Each side of the robot's cleaning head has a water nozzle fed by a bar block, and the block needs protecting from heating coils and tank fittings. Datum: the hood's flat outer face and the axis of the block's side screws. The block is 38.1 wide along the hood and 19.05 thick, centred 13 from the face, and reaches from 69 above the axis to 32 below. It has an M6 thread in each narrow side, on the axis. The nozzle, 25 in diameter, continues downward on the block's centre line and must stay open below.

The head's top plate lies 71.6 above the axis and overhangs the face by 29. A foot's plate lies 66 below, under your rear wall only, and passes up to 1.8 kN into it when the foot climbs a seam. The hood's flat is 46.7 wide. 24 a year, wet and corrosive.

A folded channel with its open side welded to the hood makes a closed box round the block. I cut it from 3.04 mm stainless 304 sheet and make two bends.

It is 44.7 mm wide outside, which fits the hood's flat and leaves 38.6 inside. The 38.1 block therefore slides in with little play and can serve as the gauge while the guard is welded on. An inside width of 38.2 would leave only 0.1 mm of play, and a press brake can miss by more. So the inside width has limits of 38.3 and 38.9 mm; the outside is then 45.0 at most, which the hood's flat still takes. The channel is 29 deep, level with the top plate's edge. That leaves 3.4 mm in front of the block, just enough for its square corners to clear the inside of the bends.

The height is 137.6 mm, from the foot's plate to the top plate. The rear wall can then be welded at both ends and works as the foot's gusset: 1.8 kN on the 22.4 × 3.04 mm left beside the screw's hole is about 26 MPa direct. Both side walls have a 6.6 mm hole for the block's screws. The front has one 11 mm hole at the same height. The bottom stays open for the nozzle, which clears the front wall by 0.4 mm.

The model, in CadQuery:

```python
"""Nozzle guard. Its open side lies on x = 0, against the hood; z = 0 is the axis of the block's screws."""

import cadquery as cq

T2 = 1.9
T3 = 3.04
T5 = 4.76
T6 = 6.35
BEND_RADIUS = {T2: 1.9, T3: 3.8, T5: 6, T6: 9.6}
CLEAR = {6: 6.6, 8: 9, 10: 11, 12: 13.5}
HOOD_R = 205
RIM_R = 237
HOOD_OUT = HOOD_R + T3
FRAME_TOP = -96
HOOD_BOTTOM = -243
GUARD_BOTTOM = HOOD_BOTTOM + 3
HOOD_TOP = FRAME_TOP - T6
GUARD_L = 44.7  # the inside width has limits of 38.3 and 38.9, for a block of 38.1
NOZZLE_OUT = 13
NOZZLE_SCREW_Z = -174


def block(depth, width, radius):
    """A block from x = 0, as tall as the guard, with its two far upright edges rounded."""
    return (
        cq.Workplane("XY", origin=(0, 0, GUARD_BOTTOM - NOZZLE_SCREW_Z))
        .box(depth, width, HOOD_TOP - GUARD_BOTTOM, centered=(False, True, False))
        .edges("|Z and >X")
        .fillet(radius)
    )


depth = RIM_R - HOOD_OUT
outside = block(depth, GUARD_L, BEND_RADIUS[T3] + T3)
inside = block(depth - T3, GUARD_L - 2 * T3, BEND_RADIUS[T3])

screw_holes = (
    cq.Workplane("XZ", origin=(NOZZLE_OUT, 0, 0))
    .circle(CLEAR[6] / 2)
    .extrude(GUARD_L / 2, both=True)
)
nozzle_hole = cq.Workplane("YZ", origin=(depth - T3, 0, 0)).circle(11 / 2).extrude(T3)

result = outside.cut(inside).cut(screw_holes).cut(nozzle_hole)
```
